Design the strip that closes the slot of a rodless air cylinder from inside. The slot is 6 mm wide with edges rounded to 0.4. Below it the tube has a seat 9.1 wide at the bore, which rises toward the slot at 10 degrees. Piston seals slide along the strip's underside, which must lie 11.64 above the axis of the 25 mm bore.

The tube is 360 long. At each end a peg, 2.55 mm in diameter where it passes the strip and 6 beyond the tube, holds the strip in a recess 12 long and 11 wide. Magnets beside the slot must be able to hold it up without air. Where the carriage passes, the strip is led 5 mm down and up again, each time within 38.5 mm of length, and this dip travels with the carriage at up to 1 m/s.

Pressure is 0.8 MPa, with peaks of 1.45. Yearly need: 20,000.

The strip must be stiff across the slot yet bend easily along it. Hard 301 flat wire, 9 x 0.3 mm, does both, and cold rolling makes it magnetic.

Across the slot it spans 6.7 mm between the rounded edges. At 1.45 MPa the stress is (1.45 x 6.7² / 8) / (0.3² / 6) = 540 MPa. Along the tube, the 5 mm dip fits into 38.5 mm with bends of 75 mm radius. The strain is 0.3 / 150 = 0.2%, about 390 MPa, so the strip stays elastic and springs back straight.

Both edges are ground to a 10 degree feather that matches the seat; square edges would leave a channel beside the strip, past the piston seals. Each end reaches 11 mm beyond the tube and has a 3 mm hole. The dip takes up 0.86 mm of length, so the flat strip is 382.86 mm long, with its holes 372.86 mm apart. The 0.45 mm of play on the peg then keeps the strip from being pulled taut. The wire is pierced, cut off and then ground. The feather runs out to 0.01 mm and cuts like a knife, so the burr is brushed off and the strip is handled in cut-resistant gloves.

The model, in build123d:

```python
"""Seal belt. As it lies: in its seat, but led down where the carriage passes. Its origin is on the bore's axis at the carriage's middle."""

from math import cos, radians, sin, sqrt, tan
from build123d import *

BORE, STROKE = 25, 200
AXIS_Z = 19
TABLE_AT = -1.5  # the carriage's middle, from the middle of the tube
TUBE_L = STROKE + 160
BELT_SEAT_W = 9.1
BELT_W, BELT_T, BELT_DIP, BELT_BEND = 9, 0.3, 5, (18, 75, 14)
BELT_TAPER = 10  # of the seat, and of the belt's feather edges, over which the seals close
BELT_L, ANCHOR_X, ANCHOR_HOLE = TUBE_L + 22, 6, 3  # a hole at each end, so far beyond the tube
BELT_Z = AXIS_Z + sqrt(BORE**2 - BELT_SEAT_W**2) / 2


def across(x=0, y0=0, z0=0):
    """The plane across the cylinder at x, drawn on in widths and heights, for a piece whose origin is at y0, z0."""
    return Plane((x, -y0, -z0), x_dir=(0, 1, 0), z_dir=(1, 0, 0))


def lengthwise(x0=0, z0=0):
    """The upright middle plane, drawn on in lengths and heights, for a piece whose origin is at x0, z0."""
    return Plane((-x0, 0, -z0), x_dir=(1, 0, 0), z_dir=(0, -1, 0))


def both_sides(half):
    """A symmetric outline from its right half."""
    return half + [(-y, z) for y, z in reversed(half)]


def ramp(bend, z, rise, above=0):
    """A strip's path from height z to z + rise: arc, straight, arc; or the line that runs so far above it."""
    x, radius, angle = bend
    way = 1 if rise > 0 else -1
    straight = (abs(rise) - 2 * radius * (1 - cos(radians(angle)))) / sin(radians(angle))
    with BuildLine() as path:
        first = JernArc((x, z + above), (1, 0), radius - way * above, way * angle)
        slope = PolarLine(first @ 1, straight, way * angle)
        JernArc(slope @ 1, slope % 1, radius + way * above, -way * angle)
    return path.wire()


def belt_ramp(above=0):
    return ramp(BELT_BEND, BELT_Z - BELT_DIP, BELT_DIP, above)


def belt_seat_z(y):
    """Height of the belt's seat, which rises from the bore to the slot."""
    return BELT_Z + (BELT_SEAT_W / 2 - y) * tan(radians(BELT_TAPER))


low, high = BELT_BEND[0], belt_ramp().bounding_box().max.X
edge, back = BELT_W / 2, BELT_SEAT_W / 2 - BELT_T / tan(radians(BELT_TAPER))
with BuildLine() as path:
    add(belt_ramp())
    mirror(about=Plane.YZ)
    Line((-low, BELT_Z - BELT_DIP), (low, BELT_Z - BELT_DIP))
    for s in (-1, 1):
        Line((s * high, BELT_Z), (s * BELT_L / 2 - TABLE_AT, BELT_Z))
with BuildPart() as belt:
    with BuildSketch(across(-BELT_L / 2 - TABLE_AT, z0=AXIS_Z)):
        Polygon(*both_sides([(edge, BELT_Z), (edge, belt_seat_z(edge)), (back, BELT_Z + BELT_T)]), align=None)
    sweep(path=lengthwise(z0=AXIS_Z) * path.wire())
    with Locations(*[(s * (TUBE_L / 2 + ANCHOR_X) - TABLE_AT, 0, BELT_Z - AXIS_Z) for s in (-1, 1)]):
        Hole(ANCHOR_HOLE / 2)

result = belt.part
```
